- Job: in a delivery robot's base, hold the upper end of an oil damper, and stop a wheel's rocking arm when it has swung up 6 degrees.
- Datum: the underside of the deck (aluminium, 4.76 mm thick), straight above the middle of the arm's rubber buffer.
- Damper eye: centre 32.9 below and 17.7 inboard, its axis level and across the robot. Its screw has an 8 mm shoulder, which seats 12.7 inboard, and an M6 thread 11 long.
- Damper tube: 15 in diameter, starting 11 below the eye's centre.
- Buffer: 20 in diameter; at 6 degrees its highest edge is 113.2 below the deck.
- Keep within 20 outboard; a wheel turns there.
- Loads: 800 N up or down from the damper, 500 N up from the buffer with shock.
- 2,000 a year.

Two jobs at different heights suit one flat profile hung from the deck, so I laser-cut it from 12.7 mm 6061 plate. That thickness takes threads in its edges, which are cut in a jig.

The head is 32 wide and 40.9 high. Its inboard edge is the damper's seat, with a blind M6. Two M5 threads, 20 apart, face the deck. If the damper pulls down with 800 N and the near screw holds alone about the head's far edge, it sees 800 x 37/26 = 1.1 kN.

Below the head the plate narrows to an 18 mm leg, centred over the buffer. Its inboard edge lies 9 from the centre line, which leaves 1.2 to the damper's tube; a leg as wide as the head would hit the tube. The leg ends 113.2 under the deck, where the buffer arrives at 6 degrees. There, 500 N on 18 x 12.7 is only 2 MPa.

The part in FreeCAD (millimetres):

```python
"""Stop pillar. Hangs from the deck, y = 0, over the rocker's tail; its head carries the damper on the edge x = 0."""

import math
import FreeCAD as App
import Part
from FreeCAD import Vector

HEAVY_PLATE = 7.94
POST_T = 12.7
TAP_DRILL = {3: 2.5, 4: 3.3, 5: 4.2, 6: 5, 8: 6.8}
SIDES = (-1, 1)  # right, left
CASTOR_H = 100
COLUMN_L = 130
CASTOR_TOP = CASTOR_H + HEAVY_PLATE
DECK_Z = CASTOR_TOP + COLUMN_L
WHEEL_D = 170
AXLE_Z = WHEEL_D / 2
ROCKER_X, ROCKER_Y, ROCK = -80, 154, 6
BLOCK_W = 25.4
POST_SCREW_PITCH = 20
BUFFER_X, BUFFER_D, BUFFER_T = 34, 20, 4
DAMPER_L = 120

DAMPER_Y, DAMPER_Z = ROCKER_Y - BLOCK_W / 2, AXLE_Z + DAMPER_L  # the faces that a damper is screwed to; its upper eye
PILLAR_HEAD, PILLAR_LEG = 32, 18  # wide
PILLAR_SCREWS = [(BUFFER_X, side * (DAMPER_Y + (PILLAR_HEAD + end * POST_SCREW_PITCH) / 2)) for side in SIDES for end in SIDES]
BLIND_TAP = 14
BLIND_DRILL = 17
BUFFER_RISE = (BUFFER_X + BUFFER_D / 2 - ROCKER_X) * math.sin(math.radians(ROCK)) + (CASTOR_TOP + BUFFER_T - AXLE_Z) * math.cos(math.radians(ROCK))
STOP_PILLAR_L = round(DECK_Z - AXLE_Z - BUFFER_RISE, 1)
PILLAR_THREADS = [
    ([Vector(y - DAMPER_Y, 0, POST_T / 2) for _, y in PILLAR_SCREWS[2:]], Vector(0, -1, 0), 5),
    ([Vector(0, DAMPER_Z - DECK_Z, POST_T / 2)], Vector(1, 0, 0), 6),
]


def tap_blind(piece, mouths, way, thread):
    """Blind tapped holes in the piece that is being built."""
    for mouth in mouths:
        piece = piece.cut(Part.makeCylinder(thread / 2, BLIND_TAP, mouth, way))
        piece = piece.cut(Part.makeCylinder(TAP_DRILL[thread] / 2, BLIND_DRILL, mouth, way))
    return piece


head_l = DECK_Z - DAMPER_Z + 8
head = Part.makeBox(PILLAR_HEAD, head_l, POST_T, Vector(0, -head_l, 0))
leg = Part.makeBox(PILLAR_LEG, STOP_PILLAR_L, POST_T, Vector((BLOCK_W - PILLAR_LEG) / 2, -STOP_PILLAR_L, 0))
stop = head.fuse(leg).removeSplitter()
corners = [
    e for e in stop.Edges
    if abs(e.CenterOfMass.y + head_l) < 0.001 and abs(e.CenterOfMass.z - POST_T / 2) < 0.001
]
stop = stop.makeFillet(1.5, corners)
for threads in PILLAR_THREADS:
    stop = tap_blind(stop, *threads)

result = stop
Part.show(result)
```
